- Carries one motor at the end of a quadcopter's arm.
- Datum: where the upright rotor axis crosses the tube's axis; x outward, mm.
- Tube: carbon, 18 mm outside, 14 mm bore, ends open at x = 15. It must not be drilled, and the mount must come off again.
- Motor above the tube: four M4 screws from below, on a 30 mm circle, at 45° to the tube. Heads up to 7 mm across.
- Motor leads pass from above into the tube's open end.
- Peak thrust 50 N upward, peak torque 1.2 N m about the rotor axis, constant vibration.
- The mount is turned on the tube to level the motor, then fixed.
- Outdoor use. Low mass matters at the arm's tip.
- 1,600 needed a year.

Seen along the tube, collar, platform and clamp form one constant section. At 1,600 a year a die for 6061-T6 profile is worth having: each mount is a slice, then milled, bored and slit.

The collar is 21 mm across and 30 mm long, with an 18.04 mm bore and a 1.5 mm wall. Below it, an 8 mm keel is slit 0.8 mm wide and pinched by two M3 screws. That grips without drilling the tube, and lets the mount be levelled first.

The platform is 3.5 mm thick and 38 mm across, which leaves about 1.7 mm between the motor's screw holes and its edge. Its top is 16 mm above the tube's axis. A 15 mm neck with 3 mm fillets joins it to the collar. Reliefs of 7.2 mm from below give room for the screw heads, but cut through the collar's sides near its ends.

Outward, the platform narrows to a tip at x = 25. A slot there, past the tube's end, drops the leads into the bore.

CAD program (FreeCAD, mm):

```python
"""Motor mount."""

from math import asin, cos, radians, sin, sqrt
import FreeCAD as App
import Part
from FreeCAD import Vector

M3 = 3
M3_CLEAR = 3.2
LEAD_IN, EDGE_BREAK, FINE_BREAK = 0.4, 0.3, 0.2
SLIT_W = 0.8
TUBE_D = 18
TUBE_SEAT_D = TUBE_D + 0.04      # close on the ground tube, so that pinching hardly draws the collar in
COLLAR_D, COLLAR_L = 21, 30
NECK_W, NECK_R = 15, 3
TABLE_Z, TABLE_T, TABLE_D = 16, 3.5, 38
BEAK_X, BEAK_R = 17, 8
MOTOR_PCD, MOTOR_HOLE_D, MOTOR_RELIEF_D = 30, 4.5, 7.2      # 4720 class motor: 4 x M4 on a 30 mm circle; a low-head screw (DIN 7984) tilts in past the tube, and its key clears it
LEAD_SLOT_X, LEAD_SLOT_RIM, LEAD_SLOT_R = 16.5, 1.5, 2.1    # the slot follows the beak, and leaves an even rim
KEEL_W, KEEL_Z, KEEL_R = 8, -16, 0.5
KEEL_SCREW_PITCH, KEEL_SCREW_Z = 16.5, -13.2


def fillet_arc(start, centre, end):
    middle = (start - centre) + (end - centre)
    middle.normalize()
    return Part.Arc(start, centre + middle * (start - centre).Length, end).toShape()


def mount_section():
    """Collar, neck and keel, seen along the tube."""
    under = TABLE_Z - TABLE_T
    collar_r = COLLAR_D / 2
    neck_y, keel_y = NECK_W / 2 + NECK_R, KEEL_W / 2 + KEEL_R    # centres of the fillets against the collar
    neck_z = sqrt((collar_r + NECK_R) ** 2 - neck_y ** 2)
    keel_z = -sqrt((collar_r + KEEL_R) ** 2 - keel_y ** 2)
    neck_share, keel_share = collar_r / (collar_r + NECK_R), collar_r / (collar_r + KEEL_R)

    def at(y, z):
        return Vector(-COLLAR_L / 2, y, z)

    def flank(side):
        """One side of the section, from the table down to the keel's end."""
        neck_top = at(side * NECK_W / 2, under - NECK_R)
        neck_low = at(side * NECK_W / 2, neck_z)
        collar_top = at(side * neck_y * neck_share, neck_z * neck_share)
        collar_low = at(side * keel_y * keel_share, keel_z * keel_share)
        keel_top = at(side * KEEL_W / 2, keel_z)
        keel_low = at(side * KEEL_W / 2, KEEL_Z + KEEL_R)
        keel_end = at(side * (KEEL_W / 2 - KEEL_R), KEEL_Z)
        return [
            fillet_arc(at(side * neck_y, under), at(side * neck_y, under - NECK_R), neck_top),
            Part.makeLine(neck_top, neck_low),
            fillet_arc(neck_low, at(side * neck_y, neck_z), collar_top),
            Part.Arc(collar_top, at(side * collar_r, 0), collar_low).toShape(),
            fillet_arc(collar_low, at(side * keel_y, keel_z), keel_top),
            Part.makeLine(keel_top, keel_low),
            fillet_arc(keel_low, at(side * (KEEL_W / 2 - KEEL_R), KEEL_Z + KEEL_R), keel_end),
        ]

    keel_bottom = Part.makeLine(at(KEEL_W / 2 - KEEL_R, KEEL_Z), at(KEEL_R - KEEL_W / 2, KEEL_Z))
    neck_end = Part.makeLine(at(-neck_y, under), at(neck_y, under))
    return Part.Face(Part.Wire(flank(1) + [keel_bottom] + flank(-1)[::-1] + [neck_end]))


def table_outline(inset=0):
    slope = asin((TABLE_D / 2 - BEAK_R) / BEAK_X)
    wide, narrow = (Vector(x + r * sin(slope), r * cos(slope), 0) for x, r in ((0, TABLE_D / 2 - inset), (BEAK_X, BEAK_R - inset)))
    wide_low, narrow_low = Vector(wide.x, -wide.y, 0), Vector(narrow.x, -narrow.y, 0)
    return Part.Face(Part.Wire([
        Part.Arc(wide, Vector(inset - TABLE_D / 2, 0, 0), wide_low).toShape(),
        Part.makeLine(wide_low, narrow_low),
        Part.Arc(narrow_low, Vector(BEAK_X + BEAK_R - inset, 0, 0), narrow).toShape(),
        Part.makeLine(narrow, wide),
    ]))


def lead_slot():
    inside = table_outline(LEAD_SLOT_RIM).extrude(Vector(0, 0, TABLE_T))
    slot = inside.common(Part.makeBox(BEAK_X + BEAK_R - LEAD_SLOT_X, TABLE_D, TABLE_T, Vector(LEAD_SLOT_X, -TABLE_D / 2, 0)))
    corners = [e for e in slot.Edges if abs(e.CenterOfMass.x - LEAD_SLOT_X) < 0.01 and e.BoundBox.ZLength > 1]
    return slot.makeFillet(LEAD_SLOT_R, corners)


MOTOR_HOLES = [(MOTOR_PCD / 2 * cos(radians(a)), MOTOR_PCD / 2 * sin(radians(a))) for a in range(45, 360, 90)]
X, Y, DOWN = Vector(1, 0, 0), Vector(0, 1, 0), Vector(0, 0, -1)

under = TABLE_Z - TABLE_T
table = table_outline().extrude(Vector(0, 0, TABLE_T)).cut(lead_slot())
table = table.translated(Vector(0, 0, under))
table = table.makeChamfer(EDGE_BREAK, [e for e in table.Edges if e.CenterOfMass.z > TABLE_Z - 0.01])
part = mount_section().extrude(Vector(COLLAR_L, 0, 0)).fuse(table).removeSplitter()

tube_end = Vector(-COLLAR_L / 2, 0, 0)
part = part.cut(Part.makeCylinder(TUBE_SEAT_D / 2, COLLAR_L, tube_end, X))
part = part.cut(Part.makeCone(TUBE_SEAT_D / 2 + LEAD_IN, TUBE_SEAT_D / 2, LEAD_IN, tube_end, X))
for x, y in MOTOR_HOLES:
    top = Vector(x, y, TABLE_Z)
    part = part.cut(Part.makeCylinder(MOTOR_HOLE_D / 2, TABLE_T, top, DOWN))
    part = part.cut(Part.makeCone(MOTOR_HOLE_D / 2 + FINE_BREAK, MOTOR_HOLE_D / 2, FINE_BREAK, top, DOWN))
    part = part.cut(Part.makeCylinder(MOTOR_RELIEF_D / 2, under - KEEL_Z, Vector(x, y, under), DOWN))
part = part.cut(Part.makeBox(COLLAR_L, SLIT_W, -KEEL_Z, Vector(-COLLAR_L / 2, -SLIT_W / 2, KEEL_Z)))
for way in (-1, 1):
    head = Vector(way * KEEL_SCREW_PITCH / 2, -KEEL_W / 2, KEEL_SCREW_Z)
    part = part.cut(Part.makeCylinder(M3_CLEAR / 2, KEEL_W / 2, head, Y))
    part = part.cut(Part.makeCylinder(M3 / 2, KEEL_W, head, Y))

result = part.removeSplitter()
Part.show(result)
```
